On the inner side of a leg brace two aluminium plates lap in a plain hinge. This piece is the hinge's axle. It is needed 200 times a year.

Depths count from the lower plate's leg-side face:
- lower plate, 0 to 3.75 mm, with a bronze bush of 8.00 mm bore, 10 mm outside and 3.7 mm long, which turns on the axle by 110°;
- between the plates, a PTFE washer 0.45 mm thick, whose 8.2 mm bore goes round the axle;
- upper plate, from 4.25 mm, with an 8 mm blind bore that ends at 5.25 mm;
- an M4 countersunk screw, coaxial, from the far side; its tip reaches depth 0.

The axle stays fixed to the upper plate, and the lower plate must never be pinched. Allow 400 N across the hinge, half of the foot's load. The visible end faces the wearer's knee: at most 3 mm high, and reachable with a screwdriver. Sweat gets in.

Bush, blind bore and screw suggest a shouldered nut: a journal that the screw pulls to the bottom of the upper plate's bore.

The journal is 7.97 mm across and 5.4 mm long. It bottoms at 5.25 mm, so the head stops 0.15 mm short of the lower plate. However tight the screw is, the hinge stays free.

The head is 13.8 mm wide, which covers the 10 mm bush and keeps it in, and 2.5 mm high. A slot 1.5 mm wide and 1.3 mm deep holds the nut while the screw is turned.

400 N on 8 × 3.7 mm of bush is 14 MPa, so the journal needs no hardening. Stainless 303 runs well in bronze and cuts cleanly, but its sulphur lets sweat pit it. Before the nut is made, the steel must change to 316L, at the same sizes: it resists sweat much better, and is only slower to cut. The nut is turned from bar and tapped M4 right through, which gives the screw nearly the journal's whole length.

The part in OpenSCAD (millimetres):

```openscad
// Follower nut, the hinge's axle.
//
// z = 0 is the underside of the head, and z rises toward the wearer's knee: a depth in the hinge is -z - 0.15.

$fn = 96;

PIVOT_D = 8;
RUN = 0.03;
FOLLOWER_T = 4;
FOLLOWER_PILOT = 1.25;
FOLLOWER_PLAY = 0.15;
NUT_HEAD = [13.8, 2.5];
NUT_SLOT = [1.5, 1.3];  // a screwdriver holds each axle nut while its screw is turned
NUT_BORE = 4;
EDGE = 0.3;
eps = 0.01;

// Revolves a closed profile of (diameter, z) about z.
module spun(points) {
    rotate_extrude()
        polygon([for (p = points) [p[0] / 2, p[1]]]);
}

// A shaft from z = start to its head, with both ends chamfered, a bore and a screwdriver slot.
module axle_nut(start, d) {
    difference() {
        spun([
            [NUT_BORE, start],
            [d - 2 * EDGE, start],
            [d, start + EDGE],
            [d, 0],
            [NUT_HEAD[0], 0],
            [NUT_HEAD[0], NUT_HEAD[1] - EDGE],
            [NUT_HEAD[0] - 2 * EDGE, NUT_HEAD[1]],
            [NUT_BORE, NUT_HEAD[1]]
        ]);
        translate([-10, -NUT_SLOT[0] / 2, NUT_HEAD[1] - NUT_SLOT[1]])
            cube([20, NUT_SLOT[0], NUT_SLOT[1] + eps]);
    }
}

axle_nut(-FOLLOWER_T - FOLLOWER_PILOT - FOLLOWER_PLAY, PIVOT_D - RUN);
```
